- Bottom plate of a 250 g quadcopter. It clamps four arms from below and carries the camera's cage at the nose.
- Datum: craft centre, x aft, y to the right, in mm.
- Arms lie on its upper face at 53.4° to the x axis. Their roots are 10.6 wide out to 29 from the centre. M2 screws pass at (±14.3, ±19.3), (±10, ±10) and (0, 0).
- Two 3.6 posts stand on it at (-18.5, ±11.2), each on an M2 screw.
- Two upright side plates, 2 thick, have inner faces at y ±9.5. Each has slots 4.2 long and 1.8 high at x -37 and -30.
- A receiver 9.6 long and 11 wide is taped on at x -35.4.
- Each rotor lifts 4 N at 78 from the centre. Nose-first crashes are common.
- Outdoors, dry. 6,000 a year, at low cost.

Thrust tips each arm's root down onto the plate. The moment about the outer screw is 4 N x 54 mm = 216 N mm, or about 22 N at the inner screw, 10 mm nearer the centre. That is little for a plate, so thickness follows the stock: 1.6 mm glass-epoxy, the usual circuit-board sheet, which also enters the 1.8 mm slots with 0.2 mm of play.

It is drilled and routed flat. Four rounded lobes, as wide as the arm roots, reach 29.3 mm from the centre and support each arm past its outer screw. Behind the centre the plate stops at x 13.5 between the rear lobes, since nothing there needs it.

A tongue 19 mm wide runs forward between the side plates. Two tabs on each edge, 4 mm long, stand out 2 mm and finish flush with the side plates' outer faces. A router cannot leave a sharp inside corner, so each tab root has a 0.5 mm radius relief that lets the side plate seat fully. All eleven screw holes are 2.2 mm. Two small triangular windows lie near the centre.

The model, in CadQuery:

```python
"""Lower plate."""

from math import cos, radians, sin, tan
import cadquery as cq

ARM_ANGLE = 53.4  # off the long axis
LOWER_T = 1.6
SIDE_T = 2
CAGE_W = 19  # micro camera standard
CORNERS = [(1, 1), (-1, 1), (1, -1), (-1, -1)]  # rotors 1 to 4
SIDES = (-1, 1)
M2_CLEAR = 2.2
STACK = 10  # half of the 20 x 20 flight stack standard
CLAMP_U = 24  # arm screw, along the arm
FRONT_POST = (-18.5, 11.2)
LOWER_TABS = (-37, -30)
TAB_L = 4
RELIEF_R = 0.5
LOBE_R = 5.3
WAIST_R = 8
NOSE_X = -40.3


def on_arm(u, v=0, sx=1, sy=1):
    """x, y of a point u along an arm and v across it, toward the craft's waist."""
    c, s = cos(radians(ARM_ANGLE)), sin(radians(ARM_ANGLE))
    return sx * (u * c - v * s), sy * (u * s + v * c)


def flank_at(y, v):
    """The point at that y on a line that runs v beside the arm's axis."""
    return on_arm((y - v * cos(radians(ARM_ANGLE))) / sin(radians(ARM_ANGLE)), v)


def both_sides(half):
    """A half outline of (x, y, radius) and its mirror image."""
    return half + [(x, -y, r) for x, y, r in reversed(half) if y]


def pair(x, y):
    return [(x, side * y) for side in SIDES]


def outline(corners):
    """A closed wire through corners (x, y, radius)."""
    points = [cq.Vector(x, y) for x, y, _ in corners]
    sketch = cq.Workplane("XY")
    for i, (point, (_, _, r)) in enumerate(zip(points, corners)):
        back = (points[i - 1] - point).normalized()
        ahead = (points[(i + 1) % len(points)] - point).normalized()
        half_angle = back.getAngle(ahead) / 2
        setback = r / tan(half_angle)
        start = point + back * setback
        sketch = sketch.lineTo(start.x, start.y) if i else sketch.moveTo(start.x, start.y)
        if r:
            middle = point + (back + ahead).normalized() * (r / sin(half_angle) - r)
            end = point + ahead * setback
            sketch = sketch.threePointArc((middle.x, middle.y), (end.x, end.y))
    return sketch.close()


STACK_HOLES = [(sx * STACK, sy * STACK) for sx, sy in CORNERS]
CLAMP_HOLES = [on_arm(CLAMP_U, 0, sx, sy) for sx, sy in CORNERS] + [(0, 0)]
LOBE_TIP = CLAMP_U + LOBE_R
LOBES = [  # from the front lobe over the waist to the rear lobe
    (*on_arm(LOBE_TIP, -LOBE_R, -1), 5), (*on_arm(LOBE_TIP, LOBE_R, -1), 5), (0, LOBE_R / cos(radians(ARM_ANGLE)), WAIST_R),
    (*on_arm(LOBE_TIP, LOBE_R), 5), (*on_arm(LOBE_TIP, -LOBE_R), 5)]
ROOT_HEEL = flank_at(9.3, -LOBE_R)

cheek, tab = CAGE_W / 2, CAGE_W / 2 + SIDE_T
tabs = [corner for x in LOWER_TABS for corner in ((x - TAB_L / 2, cheek, 0), (x - TAB_L / 2, tab, 0.3), (x + TAB_L / 2, tab, 0.3), (x + TAB_L / 2, cheek, 0))]
heel = flank_at(14, -LOBE_R)
half = [(NOSE_X, cheek, 0.5), *tabs, (-22.3, cheek, 0.9), (-21.8, 14, 2.5), (-heel[0], heel[1], 1), *LOBES, (*ROOT_HEEL, 3)]
reliefs = [(x + end * (TAB_L + RELIEF_R) / 2, side * (cheek + RELIEF_R / 2)) for x in LOWER_TABS for end in SIDES for side in SIDES]

plate = outline(both_sides(half)).extrude(LOWER_T)
# cutter reliefs at the tabs' roots
plate = plate.cut(cq.Workplane("XY").pushPoints(reliefs).circle(RELIEF_R).extrude(LOWER_T))
plate = plate.cut(
    cq.Workplane("XY")
    .pushPoints(STACK_HOLES + CLAMP_HOLES + pair(*FRONT_POST))
    .circle(M2_CLEAR / 2)
    .extrude(LOWER_T)
)
for side in SIDES:
    window = outline([(side * 4, 0, 0.9), (side * 10.5, 4, 0.9), (side * 10.5, -4, 0.9)])
    plate = plate.cut(window.extrude(LOWER_T))

result = plate
```
